Left side of a low driverless tugger's welded frame; 200 a year. It shares a 1,000 N towing snatch and gets scraped by cart castors. Positions in mm: y from the bumper's face, z from the floor.

- Room: y 70 to 1,510, z 25 to 290. Ahead of y 125, stay below z 125 for the scanner's view.
- Deck edge: rises 3° to z 272 at y 505; lid at 290 behind.
- Tabs of 4 mm upright plates, by their front faces: y 170, 410, 805, 935 (z 143–167); 1,472 (z 60–100, 220–260); 640, 1,170 (z 248–264).
- Tabs of level plates: z 180–190 (y 660–690, 735–765); 205–215 (840–900); 36–40 (950–1,010); 108–114 (1,410–1,460).
- Rubbing strip: six M4, z 155, from y 186 every 200.
- Hexagon keys reach (478, 38), (478, 112), (698, 75), each ±15 in height, and (704, 232).

The frame's cross plates all end at this wall, so I make it one flat plate that locates most of them. It is laser-cut from 5 mm S235, which welds readily and needs no tooling. The 5 mm also gives the strip's M4 screws seven turns of thread without nuts behind.

Each tab gets a slot 0.2 mm larger than itself, so the cross plates find their own places before welding. The top edge follows the deck at 3° and steps up to the lid. At the front a low toe runs ahead of an upright cheek, which leaves the scanner its view to the side.

Three key openings are upright slots, 30 mm between end centres, because their screws move ±15 mm. They are 8 mm wide; the largest key there, 5 mm across flats, is 5.8 mm over its corners and passes. At 11 mm a finger would go in too far: the steered drive truck comes as near to them as 30 mm, at full lock, and ISO 13857 asks for 100 mm behind a slot that wide. Behind 8 mm, 20 mm is enough. The right wall has two such slots, and I ask its designer for 8 mm as well. The lowest runs out through the bottom edge. The fourth target hardly moves, so a round 16 mm hole will do. The corners of toe and cheek are rounded.

The part in CadQuery (millimetres):

```python
"""Left wall, drawn flat: x is the brief's y, y is its height z, and the thickness runs outward from the inner face at z = 0."""

import math
import cadquery as cq

LENGTH = 1500
CLEARANCE, TOP = 30, 290  # lower and upper edge of the side walls
WALL = 5
PLATE = 4
TOE_Y, TOE_Z, TOE_CHAMFER = 71, 119, 15
CHEEK_Y, CHEEK_LEAN = 143, 6
NOSE_Y = 170
STEP_Y = 505
STEP_Z = 272
SLOPE = 3
FRONT_BULKHEAD_Y = 410
BULKHEAD_Y = (805, 935)
TAIL_Y = 1472
RUB_Z = 155
RUB_SCREWS = [186 + 200 * k for k in range(6)]
HARNESS_Z = 256
EYE_Y = (640, 1170)
KEY_SLOT = 8  # passes a 5 mm hexagon key; any wider, a finger could reach the drive truck
TAB_PLAY = 0.2
UPRIGHT_TABS, TAIL_TABS, EYE_TABS = [(RUB_Z - 12, RUB_Z + 12)], [(60, 100), (220, 260)], [(HARNESS_Z - 8, HARNESS_Z + 8)]  # z, in the side walls
BRIDGE_TABS, LEDGE_TABS, TRAY_TABS, FLOOR_TABS = [(660, 690), (735, 765)], [(840, 900)], [(950, 1010)], [(1410, 1460)]  # y, in the side walls
SWIVEL_Y = 610
FLOAT = 15
BRIDGE_Z = 190
BRIDGE_T = 10
ROCKER_Y = -70
ROCKER_Z = 218
CRANK_X = 132
CRANK_R = 50
CYLINDER_L = 200
OVERRIDE = (-36, -36)
OVERRIDE_HOLE = 16
WHEEL_D = 150
AXLE_Z = WHEEL_D / 2
BLOCK_X = 76
MOUNT_T = 8
CHAIN_PITCH = 9.525
MOTOR_Y = -10 * CHAIN_PITCH
MOTOR_PCD = 104
JACK_X = BLOCK_X + 1.5 * MOUNT_T
PIN_FRAME_Z = 215
REAR_FLOOR_Z = 114
REAR_FLOOR_T = 6
TRAY_Z = 40


def deck_z(y):
    return STEP_Z - (STEP_Y - y) * math.tan(math.radians(SLOPE))


def polar(r, angle):
    return r * math.cos(math.radians(angle)), r * math.sin(math.radians(angle))


def circle_of(pcd, count, start=0):
    return [polar(pcd / 2, start + 360 * k / count) for k in range(count)]


def outline(corners, t):
    """A plate through corners (x, y), or (x, y, radius) where they are rounded."""
    plate = cq.Workplane("XY").polyline([c[:2] for c in corners]).close().extrude(t)
    for x, y, radius in (c for c in corners if len(c) == 3):
        plate = plate.edges("|Z").edges(cq.selectors.NearestToPointSelector((x, y, t / 2))).fillet(radius)
    return plate


def tab_slots(plate, xs, ys, t):
    """A slot for each pair of spans in x and y."""
    for x0, x1 in xs:
        for y0, y1 in ys:
            plate = (
                plate.pushPoints([((x0 + x1) / 2, (y0 + y1) / 2)])
                .rect(abs(x1 - x0) + TAB_PLAY, abs(y1 - y0) + TAB_PLAY)
                .cutBlind(t)
            )
    return plate


def motor_screws():
    return [(MOTOR_Y + y, AXLE_Z + z) for y, z in circle_of(MOTOR_PCD, 4, 45)]


def clamp_screws():
    return [spot for spot in motor_screws() if spot[0] < MOTOR_Y]


ROD_EYE = (CRANK_X, SWIVEL_Y + ROCKER_Y, ROCKER_Z + CRANK_R)
CYLINDER_EYE = (CRANK_X, ROD_EYE[1] + CYLINDER_L, ROD_EYE[2])

cheek_top = CHEEK_Y + CHEEK_LEAN
part = outline(
    [
        (TOE_Y + TOE_CHAMFER, CLEARANCE, 6),
        (LENGTH, CLEARANCE, 10),
        (LENGTH, TOP),
        (STEP_Y, TOP, 3),
        (STEP_Y, STEP_Z, 3),
        (cheek_top, deck_z(cheek_top), 16),
        (CHEEK_Y, TOE_Z + 3, 14),
        (TOE_Y, TOE_Z, 10),
        (TOE_Y, CLEARANCE + TOE_CHAMFER, 6),
    ],
    WALL,
)
part = part.pushPoints([(y, RUB_Z) for y in RUB_SCREWS]).circle(4 / 2).cutBlind(WALL)
for ys, tabs in (((NOSE_Y, FRONT_BULKHEAD_Y, *BULKHEAD_Y), UPRIGHT_TABS), ([TAIL_Y], TAIL_TABS), (EYE_Y, EYE_TABS)):
    part = tab_slots(part, [(y, y + PLATE) for y in ys], tabs, WALL)
for tabs, top, t in (
    (BRIDGE_TABS, BRIDGE_Z, BRIDGE_T),
    (LEDGE_TABS, PIN_FRAME_Z, BRIDGE_T),
    (TRAY_TABS, TRAY_Z, PLATE),
    (FLOOR_TABS, REAR_FLOOR_Z, REAR_FLOOR_T),
):
    part = tab_slots(part, tabs, [(top - t, top)], WALL)

# A key reaches the screws that clamp this side's motor and, with the truck at full lock, either chain's jack screw
key_spots = [(SWIVEL_Y + y, z) for y, z in clamp_screws()] + [(SWIVEL_Y + JACK_X, AXLE_Z)]
part = part.pushPoints(key_spots).slot2D(2 * FLOAT + KEY_SLOT, KEY_SLOT, 90).cutBlind(WALL)

# a hexagon key reaches the lift cylinder's hand drive, also under a cart
part = (
    part.pushPoints([(CYLINDER_EYE[1] + OVERRIDE[0], CYLINDER_EYE[2] + OVERRIDE[1])])
    .circle(OVERRIDE_HOLE / 2)
    .cutBlind(WALL)
)

result = part
```
